- Holds the bearing ring of a turning spline nut in the nose of a robot arm, and so sets the axis of the tool shaft.
- Datum: tool axis, and the arm's downward face at z 0.
- Arm: Ø104 bore above the face; below it a Ø124 recess, 13 mm deep. Six M4 threads on Ø113.
- Bearing ring: body Ø48, reaching from z 4 down to z −9; flange Ø64 that lands from above at z 4, with six holes for M4 on Ø56.
- The nut's pulley, Ø94 and already fitted, has to go up through the bore with it.
- A thin cover closes the underside, on three M3 screws on Ø84.
- Axis within 0.1 mm of the bore's.
- Sideways loads: belt pull 377 N at peak, and an estimated 400 N from the robot's load swung at the shaft's lower end. 600 a year.

The pulley is wider than the nut, so the arm's bore has to pass the pulley, and this ring fills the gap from Ø104 down to Ø48.

It is turned from 6061 bar. The outer pilot and the bearing seat are cut in one chucking, so they run true to each other. The pilot is Ø103.88 and 4 mm high; its 0.12 mm of play puts the axis within 0.06 mm of the bore's.

The flange is Ø123.4 and 10 mm thick, and bears upward on the arm's face. Its six M4 heads sit in counterbores 4.5 mm deep, so the cover lies flat over them. With the pilot the ring is 14 mm thick at the bearing, which gives the nut's M4 screws ample thread. The cover's M3 threads are 6 mm deep.

The model, in CadQuery:

```python
"""Spline nut adapter, the same way up as in the brief. The arm's downward face, z 0 there, lies at z 247 here."""

import math
import cadquery as cq


def slope(angle):
    return math.tan(math.radians(angle))


PITCH = {3: 0.5, 4: 0.7, 5: 0.8, 6: 1, 8: 1.25, 12: 1.75, 32: 1.5}
CLEAR = {3: 3.4, 4: 4.5, 5: 5.5, 6: 6.6, 8: 9}
LEAD_IN = 0.5
NOSE_BORE, NOSE_RECESS, ADAPTER_Z, ADAPTER_SEAT = 104, 124, 237, 247
ADAPTER_SPIGOT = NOSE_BORE - 0.12
ADAPTER_PCD = 113
SPLINE_FLANGE_Z = 251
NUT_RING = 48
NUT_PCD = 56
ADAPTER_COUNTERBORE = (7.5, 4.5)
NUT_COVER_PCD = 84


def tap(d, face, depth):
    """Threads at their major diameter; a blind one has its core hole and drill point below it."""
    core, end = d - PITCH[d], face + depth + 2 * PITCH[d]
    return (
        cq.Workplane("XZ")
        .polyline([
            (0, face),
            (d / 2, face),
            (d / 2, face + depth),
            (core / 2, face + depth),
            (core / 2, end),
            (0, end + core / 2 * slope(20)),
        ])
        .close()
        .revolve(360, (0, 0, 0), (0, 1, 0))
    )


nut_cover_tap = tap(3, ADAPTER_Z, 6).val()
nut_cover_taps = (
    cq.Workplane("XY")
    .polarArray(NUT_COVER_PCD / 2, 0, 360, 3)
    .eachpoint(lambda loc: nut_cover_tap.moved(loc))
)

adapter = (
    cq.Workplane("XY", origin=(0, 0, ADAPTER_Z))
    .circle((NOSE_RECESS - 0.6) / 2)
    .extrude(ADAPTER_SEAT - ADAPTER_Z)
    .faces("<Z").edges().chamfer(0.3)
    .faces(">Z").edges().chamfer(0.5)
    .faces(">Z").workplane()
    .circle(ADAPTER_SPIGOT / 2)
    .extrude(SPLINE_FLANGE_Z - ADAPTER_SEAT)
    .faces(">Z").edges().chamfer(LEAD_IN)
    .faces(">Z").workplane()
    .hole(NUT_RING)
    .edges(cq.selectors.RadiusNthSelector(0)).chamfer(LEAD_IN)
    .faces("<Z").workplane()
    .polarArray(ADAPTER_PCD / 2, 0, 360, 6)
    .cboreHole(CLEAR[4], *ADAPTER_COUNTERBORE)
    .faces(">Z").workplane()
    .polarArray(NUT_PCD / 2, 30, 360, 6)
    .hole(4)
    .cut(nut_cover_taps)
)

result = adapter
```
